A crawling toy carries its gear motor under a flat deck. This part holds the gearbox up against the deck.

Datum: the output shaft's centre, x rearwards.
- Gearbox: 18.8 mm wide, 22.5 mm high, centred on the shaft, ending at x = 26.3. The shaft is 5.4 mm across and leaves on both sides.
- One side has a peg, 4 mm across and 2 mm high, at x = 11 and shaft height.
- The deck is 2.5 mm thick, starts at x = 9 and rests on the gearbox. Its two clearance holes for 2.3 × 6 mm tapping screws lie 12 mm either side of the middle: at x = 16.5 on the peg's side, at x = 11.5 on the other.
- No more than 2 mm may hang below the gearbox.
- Stall torque to hold: 40 mN m.
- A child may fit it either way round.
- 100,000 a year.

A U-shaped channel under the gearbox, drawn up by the two deck screws, needs no change to the bought unit. ABS takes tapping screws well and is moulded in one piece.

The channel is 16 mm long, from x = 6 to 22, which clears the shaft by 3.3 mm. At worst the stall torque tips the gearbox about the deck's front edge, at x = 9. The screws lie 2.5 and 7.5 mm behind that edge and are loaded in proportion to those distances, so the rear one takes the most, 40 × 7.5 / (2.5² + 7.5²) = 4.8 N, which a 2.3 mm screw in ABS holds easily. The floor is 1.5 mm thick, inside the 2 mm allowed. The flanges stop 0.2 mm short of the deck, so the screws squeeze the gearbox and not the flanges.

Each flange is 3.5 mm deep and takes the 3.3 mm of screw that reaches it. Ribs at both ends of each side carry the flange down the wall, with an open pocket between them.

A 4.2 mm slot, open at the top, lets the peg in. A second one sits diagonally opposite, as the screw holes do, so the clamp fits both ways round. The channel widens slightly towards its mouth, to leave the core.

The model, in FreeCAD:

```python
"""Gearbox clamp. The origin lies 14 mm behind the output shaft's centre, at its height; x points rearwards, z up."""

import math

import FreeCAD as App
import Part
from FreeCAD import Vector

GRID = 5
PILOT = 1.8
PIN_SLOPE = 0.01  # of core pins and running faces
DECK_ROWS = (2.5, 7.5, 12, 16)
BOX_H = 22.5
BOX_W = 18.8
PEG_X, PEG_D, PEG_H = 11, 4, 2
REPTILE_DECK = (9, 0, BOX_H / 2)
CLAMP_X, CLAMP_L, CLAMP_WALL, CLAMP_RIBS, CLAMP_OUT, CLAMP_TOP = REPTILE_DECK[0] + GRID, 16, 1.5, 14, 14.4, 3.5
CLAMP_POCKET, CLAMP_ARCH, CLAMP_SLOT_W, CLAMP_SLOT_Z = 10.8, 2.5, PEG_D + 0.2, -0.5
CLAMP_FACE = BOX_H / 2 - 0.2  # short of the deck, so that the screws squeeze the gearbox
CLAMP_HOLES = [(side * GRID / 2, side * DECK_ROWS[2]) for side in (-1, 1)]
SIDES = (-1, 1)


def drafted(width, root, mouth):
    """The corners of a slot that widens from its root to its mouth."""
    half = width / 2 + abs(mouth - root) * PIN_SLOPE
    return (-width / 2, root), (width / 2, root), (half, mouth), (-half, mouth)


def prism(points, direction):
    """A polygon, extruded."""
    return Part.Face(Part.makePolygon(points + points[:1])).extrude(direction)


def clamp_room():
    """The gearbox's room in the clamp and the two slots that pass its peg."""
    corners = [Vector(-CLAMP_L, y, z) for y, z in drafted(BOX_W, -BOX_H / 2, BOX_H / 2)]
    room = prism(corners, Vector(2 * CLAMP_L, 0, 0))
    for side in SIDES:
        x = side * (CLAMP_X - PEG_X)
        a, b, c, d = [Vector(x + u, 0, v) for u, v in drafted(CLAMP_SLOT_W, CLAMP_SLOT_Z, BOX_H / 2)]
        arc = Part.Arc(a, Vector(x, 0, CLAMP_SLOT_Z - CLAMP_SLOT_W / 2), b).toShape()
        slot = Part.Face(Part.Wire([arc] + Part.makePolygon([b, c, d, a]).Edges))
        room = room.fuse(slot.extrude(Vector(0, -side * (BOX_W / 2 + PEG_H + 0.2), 0)))
    return room.removeSplitter()


def outline(inset, z):
    """The clamp's outline with its ribs, drawn in by the inset."""
    x = CLAMP_L / 2 - inset
    y = BOX_W / 2 + CLAMP_WALL + BOX_H * PIN_SLOPE - inset
    rib = CLAMP_RIBS / 2 - inset
    out = CLAMP_OUT - inset
    r = 0.8 - inset
    m = r * (1 - math.sqrt(0.5))
    half = Part.makePolygon([Vector(x, -y, z), Vector(x, y, z), Vector(rib, y, z), Vector(rib, out - r, z)]).Edges
    half.append(Part.Arc(Vector(rib, out - r, z), Vector(rib - m, out - m, z), Vector(rib - r, out, z)).toShape())
    half.append(Part.LineSegment(Vector(rib - r, out, z), Vector(r - rib, out, z)).toShape())
    half.append(Part.Arc(Vector(r - rib, out, z), Vector(m - rib, out - m, z), Vector(-rib, out - r, z)).toShape())
    half += Part.makePolygon([Vector(-rib, out - r, z), Vector(-rib, y, z), Vector(-x, y, z)]).Edges
    return Part.Wire(half + [e.rotated(Vector(0, 0, 0), Vector(0, 0, 1), 180) for e in half])


deep = CLAMP_FACE + BOX_H / 2 + CLAMP_WALL
taper = deep * math.tan(math.radians(0.6))
clamp = Part.makeLoft([outline(taper, CLAMP_FACE - deep), outline(0, CLAMP_FACE)], True, True)

# pockets between the ribs, open below
pocket = prism([Vector(x, y, 0) for x, y in drafted(CLAMP_POCKET, 0, deep)], Vector(0, 0, 2 * CLAMP_TOP))
arch = [e for e in pocket.Edges if abs(e.CenterOfMass.z - CLAMP_TOP) < 0.01 and e.CenterOfMass.y < 1]
pocket = pocket.makeFillet(CLAMP_ARCH, arch)
place = App.Placement(
    Vector(0, BOX_W / 2 + CLAMP_WALL, CLAMP_FACE - CLAMP_TOP),
    App.Rotation(Vector(1, 0, 0), -90 - math.degrees(math.atan(PIN_SLOPE))),
)
pocket = pocket.transformed(place.toMatrix())
clamp = clamp.cut(pocket)
clamp = clamp.cut(pocket.rotated(Vector(0, 0, 0), Vector(0, 0, 1), 180))

clamp = clamp.cut(clamp_room())
for x, y in CLAMP_HOLES:
    clamp = clamp.cut(Part.makeCylinder(PILOT / 2, 2 * BOX_H, Vector(x, y, -BOX_H)))

result = clamp
Part.show(result)
```
